- Presses the two copper leaves of a switch jaw onto a fuse blade, with about 105 N on each. The copper itself gives no spring force.
- Datum: jaw's middle, X across the blade, Y toward the blade's tip, Z forward from the busbars.
- Leaves: 30 mm wide (Y ±15). At Z 64 their outer faces stand at X ±7.1 and lean outward 10° toward the front. Each has a window at Y 0, 2.4 mm along Y and 4.4 mm high, centred on Z 64.2.
- Blade: 6 mm thick, enters from the front; its tip reaches Y 14.5. The fuse's body lies on the other side, −Y.
- Room: X ±37, Y −15 to 18, between rivet heads at Z 30 and a plastic guard at Z 73.
- It sits by 630 A contacts and must stay on through every switching.
- Six jaws a switch, 120,000 a year.

The blade runs through the jaw from the fuse's side, so a spring that joins both leaves can only pass round the blade's tip. It is a C whose back lies 17 mm from the jaw's middle, clear of the tip at 14.5 mm and of the leaves' edges at 15 mm.

The strip is 10 mm wide and 1.2 mm thick. The back carries the most bending: 105 x 17 / 2.4 = 744 MPa. That calls for hard spring strip, and stainless 301 also needs no plating. The force itself is still to be measured.

Each arm ends in a tang 4 mm high and 1 mm long that sits in the leaf's window and stops the spring from slipping off. The shoulders above and below the tang follow the leaf's 10° lean and pass on the force.

A progressive die notches and bends it, with inside radii of 4.8 mm, four thicknesses. It is formed further closed than it sits, which gives the preload: made to the shape in which it sits, it would not press at all. The program shows it free, as the die leaves it. For 105 N each tang is formed 2 mm further in: 105 x 5,100 / (190,000 x 1.44) = 1.96 mm, where 5,100 mm³ is the square of the lever, summed along half the strip.

Spreading the spring also turns each arm, by 105 x 350 / (190,000 x 1.44) = 0.134 rad or 7.7°, where 350 mm² is the lever itself, summed likewise. The free arms lean toward the back by as much, and so sit square to the leaves.

To go on, the spring is spread another 1.35 mm a side, over the leaves' faces: they lean, and the tang's front edge sits that deep. Its back then carries 744 x 3.31 / 1.96 = 1,256 MPa. The force is therefore to be measured on a spring that has been fitted once.

CAD program (build123d, mm):

```python
"""Jaw spring, drawn free, as the die leaves it. The origin is the jaw's middle at Z 64 from the busbars."""

from math import cos, radians, tan
from build123d import *

SIDES = (-1, 1)
BLADE_T = 6
LEAF_T = 3
FLARE = 10
CONTACT_Z = 58
SPRING_T, SPRING_W, SPRING_Z, TANG_W, TANG_L = 1.2, 10, 64, 4, 1
PRELOAD = 2  # each tang is formed this much further in than it sits, for about 105 N
CUT = Mode.SUBTRACT


def rail(plane, corners, width, mode=Mode.ADD):
    """A section on a plane, extruded to both sides."""
    with BuildPart() as feature:
        with BuildSketch(plane):
            with BuildLine():
                Polyline(*corners, close=True)
            make_face()
        extrude(amount=width / 2, both=True)
    add(feature.part, mode=mode)


def strip(plane, path, t, radius, width):
    """Bent strip along a centre line, with an inner bend radius."""
    with BuildPart() as feature:
        with BuildSketch(plane):
            with BuildLine():
                FilletPolyline(*path, radius=radius + t / 2)
            trace(line_width=t)
        extrude(amount=width / 2, both=True)
    add(feature.part)


def flare_x(z, out=0):
    """The middle of a leaf's flare, or a face outside it."""
    return (BLADE_T + LEAF_T) / 2 - 0.02 + (z - CONTACT_Z) * tan(radians(FLARE)) + out / cos(radians(FLARE))


# The free arms lean by 7.7 degrees; spread onto the leaves, they lie along X at Y 0
ELBOW, TANG = (14.5 - PRELOAD, -0.74), (flare_x(SPRING_Z, LEAF_T / 2) - TANG_L - PRELOAD, 0.4)
SPRING_ARM = [(14.5, 17), ELBOW, TANG]
SPRING_PATH = [(-x, y) for x, y in SPRING_ARM[::-1]] + SPRING_ARM

with BuildPart() as spring:
    strip(Plane.XY, SPRING_PATH, SPRING_T, 4 * SPRING_T, SPRING_W)
    x, y = ELBOW[0] - TANG[0], ELBOW[1] - TANG[1]
    for side in SIDES:
        arm = Plane((side * TANG[0], TANG[1], 0), (side * x, y, 0), (y, -side * x, 0))  # along the arm, from the tang's end
        for s in SIDES:
            shoulder = [(TANG_L + z * tan(radians(FLARE)), z) for z in (s * TANG_W / 2, s * SPRING_W)]
            rail(arm, shoulder + [(-2, z) for _, z in shoulder[::-1]], 2 * SPRING_T, CUT)

result = spring.part
```
